A mirror sits in a frame at the top of a hall unit. This rail closes the frame above the glass and ties two stiles together. Heights are measured down from the crown's underside, widths from the centreline.

1. The stiles' facing edges are 870 mm apart. Each offers a cam bolt 34 mm down, standing 34 mm proud, and an 8 mm dowel 14 mm down, standing 18.5 mm proud, at the middle of the frame's 18 mm thickness.
2. The glass is 886 × 295 × 3 mm. Its top edge is 52 mm down, and its front lies 14 mm behind the frame's face. It stands on another rail.
3. The glass needs 2 mm of freedom above it and at least 6 mm of cover.
4. A thin backing sheet is screwed to the rear at 128 and 352 mm either side, 38 mm down.
5. The front is seen at eye level in a damp hall.

Annual quantity: 20,000.

The glass sets the section. A rail 60 mm high covers its top edge by 8 mm. A rebate in the lower rear edge, 10 mm high and 4 mm deep, leaves 2 mm free above the glass and 1 mm behind it for soft packing.

The rail is 870 mm of 18 mm MDF, sawn, rebated and bored, with both front edges eased to 1.5 mm so that the varnish holds there.

A cam bore in the rear face, 34 mm from each end, draws the stile up tight and leaves 4 mm under the front. Each end has only one dowel, 20 mm above the cam's bolt. One as far below would leave 2 mm of board under it and 1 mm beside the rebate. Four 2.5 mm pilots in the rear take the backing sheet.

The model, in CadQuery:

```python
"""Top rail, lying on its back about its own middle: the front faces +z, and the top edge, under the crown, is at y = 30."""

import cadquery as cq

BOARD, EASE = 18, 1.5  # uprights and rails; radius of an eased edge
WIDTH = 990
STILE = 60
TOP_RAIL = 60
OPENING = WIDTH - 2 * STILE
REBATE = 10
REBATE_DEPTH = 4
BACKER_LAP = 22
SHEET_EDGE = 10
CAM_D = 15
CAM_H = 13.5
CAM_REACH = 34
DOWEL_D = 8
EDGE_DEPTH = 19
GRID = 32
TIP_ROOM = 0.5
CAM_DEPTH = CAM_H + TIP_ROOM
SMALL_PILOT = 2.5
PAN_SHORT = 15
STRIP_T = 3
RAIL_DOWEL = 20

length = OPENING
width = TOP_RAIL
cam_x, cam_y = length / 2 - CAM_REACH, width / 2 - CAM_REACH
screw_y = -width / 2 + REBATE + BACKER_LAP - SHEET_EDGE

rail = cq.Workplane("XY").box(length, width, BOARD).edges("|X and >Z").fillet(EASE)

# for the mirror
rebate = (
    cq.Workplane("XY", origin=(0, -width / 2, -BOARD / 2))
    .rect(length, 2 * REBATE)
    .extrude(REBATE_DEPTH)
)

# cams and the backer's screws enter from the rear face
back = cq.Workplane("XY", origin=(0, 0, -BOARD / 2))
cams = back.pushPoints([(-cam_x, cam_y), (cam_x, cam_y)]).circle(CAM_D / 2).extrude(CAM_DEPTH)
pilots = (
    back.pushPoints([(way * step * GRID, screw_y) for step in (4, 11) for way in (-1, 1)])
    .circle(SMALL_PILOT / 2)
    .extrude(PAN_SHORT - STRIP_T + TIP_ROOM)  # the screw first passes through the 3 mm backing sheet
)

# a cam's pin and a dowel enter each end
end = cq.Workplane("YZ", origin=(-length / 2, 0, 0))
pin = end.moveTo(cam_y, 0).circle(DOWEL_D / 2).extrude(CAM_REACH)
dowel = end.moveTo(cam_y + RAIL_DOWEL, 0).circle(DOWEL_D / 2).extrude(EDGE_DEPTH)

result = (
    rail.cut(rebate)
    .cut(cams)
    .cut(pilots)
    .cut(pin)
    .cut(pin.mirror("YZ"))
    .cut(dowel)
    .cut(dowel.mirror("YZ"))
)
```
